A fixed hollow shaft hangs under a vacuum chamber's flange and carries a turning shaft inside it. Measure downward from its upper end, which is in vacuum.

- The flange has a 56 mm bore, 17.2 mm long, then a flat seat with six M5 holes at 37.5 mm radius. This joint must hold vacuum.
- The turning shaft has a 34.9 mm ground land in the first 16 mm, to be sealed while turning by two rings of 2.5 mm cord with grease between them.
- Below that come two ball bearings, 47 mm outside and 7 mm wide, starting at 17 and 68.5 mm. The upper one takes the thrust.
- A drive frame clamps on a 60 mm seat from 63 to 77 mm, against a shoulder, with about 2 kN in its screw. It passes on 11 N m.
- A cover at the lower end holds a 150 N bearing spring, with four M3 screws at 26.75 mm radius.

Make 300 a year.

The clamp sits right over the lower bearing, so its squeeze must not close the bore. With 2 kN in the screw, the pressure is 2000/(30 × 14) = 4.8 N/mm². A 6.5 mm wall of 303 stainless closes by some 3 µm in radius; aluminium would close nearly three times as much.

The shaft is turned from bar. The 47 mm bearing bore, the seal grooves and the clamp seat are cut in one chucking, so the seals run true to the bearings; the spigot follows in a second.

Both seal grooves are 39.4 mm across, which squeezes the 2.5 mm cord by 10 % on the 34.9 mm land. A 2 mm groove between them holds grease. The spigot has its own O-ring groove, 52 mm across. An 88 mm boss, 9.5 mm thick, takes the M5 screws from the air side, where atmosphere helps to close the joint. A step at 17 mm stops the upper bearing's outer ring.

CAD program (build123d, mm):

```python
"""Outer shaft. It is drawn upside down: z = 0 is its upper end, in vacuum, and z runs downward.
Sizes named _Z count from the flange's vacuum face, 19 mm (RECESS_Z) above that end."""

from collections import namedtuple
from math import cos, radians, sin, tan
from build123d import *

def polar(r, angle, about=(0, 0)):
    return (about[0] + r * cos(radians(angle)), about[1] + r * sin(radians(angle)))


def circle_of(r, count, first=0):
    return [polar(r, first + k * 360 / count) for k in range(count)]


Turned = namedtuple("Turned", "start outside inside grooves edge leads", defaults=((), (), 0.3, ()))
PITCH = {2.5: 0.45, 3: 0.5, 4: 0.7, 5: 0.8}
CLEAR = {2.5: 2.9, 3: 3.4, 4: 4.5, 5: 5.5}
SLIP = 0.03
MAIN_BEARING = (35, 47, 7, 38.8, 43.2)  # 6807
PAN_Z = 36.2
RECESS_Z = 19
SPIGOT_D = 56
SEAL_SQUEEZE, GREASE_W = 0.1, 2
MAIN_CORD, MAIN_GROOVE_W, SEAL_LAND_D, MAIN_SEAL_Z = 2.5, 3.3, 34.9, (21, 29.5)


def seal_grooves(land, cord, width, places):
    return [*((land + 2 * cord * (1 - SEAL_SQUEEZE), z, width) for z in places), (land + cord, (sum(places) + width - GREASE_W) / 2, GREASE_W)]


BOSS_D, BOSS_T = 88, 9.5
BOSS_SCREWS = circle_of(37.5, 6)
OUTER_D, CLAMP_SEAT_D = 62, 60
SUPPORT_Z, OUTER_END_Z = 82, 96.5
MAIN_BEARING_Z = (36, 87.5)
SPIGOT_SEAL_Z, SPIGOT_GROOVE_D = 28, 52
RETAINER_SCREWS = circle_of(26.75, 4, 45)
OUTER_SHAFT = Turned(RECESS_Z, [(SPIGOT_D - 0.05, PAN_Z), (BOSS_D, PAN_Z + BOSS_T), (OUTER_D, SUPPORT_Z), (CLAMP_SEAT_D - SLIP, OUTER_END_Z)],
                     [(MAIN_BEARING[0] + 0.4, MAIN_BEARING_Z[0] - 1), (43.5, MAIN_BEARING_Z[0]), (MAIN_BEARING[1], OUTER_END_Z)],
                     [(SPIGOT_GROOVE_D, SPIGOT_SEAL_Z, MAIN_GROOVE_W), *seal_grooves(SEAL_LAND_D, MAIN_CORD, MAIN_GROOVE_W, MAIN_SEAL_Z)])
HEAD = (Align.CENTER, Align.CENTER, Align.MAX)


def on(z, points=((0, 0),)):
    """Places on a face that looks up."""
    return [Pos(*p, z) for p in points]


def half_section(blank):
    """Corners (radius, z) of a turned blank's outside and inside, both from its start to its end, with the edges broken."""
    sides = []
    for steps, way in ((blank.outside, 1), (blank.inside, -1)):
        points, z = [], blank.start
        for k, (d, end) in enumerate(steps):
            for place, other, along in ((z, k - 1, 1), (end, k + 1, -1)):
                rise = way * (d - steps[other][0]) / 2 if 0 <= other < len(steps) else 1
                c = blank.edge * (rise > blank.edge + 0.25 and end - z > 0.9)
                lead = sum(up + way * (d - across) / 2 for across, where, up in blank.leads if where == place and abs(d - across) < 0.5)
                c, long = (lead, lead / tan(radians(20))) if lead else (c, c)
                corner = [(d / 2 - way * c, place - blank.start), (d / 2, place - blank.start + along * long)]
                points += corner[::along] if c else corner[:1]
            z = end
        sides.append(points)
    return sides[0], sides[1] or [(0, 0), (0, sides[0][-1][1])]


def diameter_at(blank, z, inside=False):
    return next(d for d, end in (blank.inside if inside else blank.outside) if z < end)


def is_inner(blank, groove):
    d, z, _ = groove
    return bool(blank.inside) and abs(d - diameter_at(blank, z, True)) < abs(d - diameter_at(blank, z))


def turn(blank):
    outside, inside = half_section(blank)
    with BuildSketch(Plane.XZ) as section:
        Polygon(*outside, *inside[::-1], align=None)
        for groove in blank.grooves:
            d, z, w = groove
            with Locations((d / 2, z - blank.start)):
                Rectangle(d / 4, w, align=(Align.MAX if is_inner(blank, groove) else Align.MIN, Align.MIN), mode=Mode.SUBTRACT)
    revolve(section.sketch, Axis.Z)


def drill(places, d, depth):
    with Locations(*places):
        Cylinder(d / 2, depth, align=HEAD, mode=Mode.SUBTRACT)


def tap(places, d, depth, through=False):
    drill(places, d, depth)
    if not through:
        drill(places, round(d - PITCH[d], 2), depth + 3 * PITCH[d])


with BuildPart() as part:
    turn(OUTER_SHAFT)
    drill(on(PAN_Z + BOSS_T - RECESS_Z, BOSS_SCREWS), CLEAR[5], BOSS_T)
    tap(on(OUTER_END_Z - RECESS_Z, RETAINER_SCREWS), 3, 6.5)

result = part.part
```
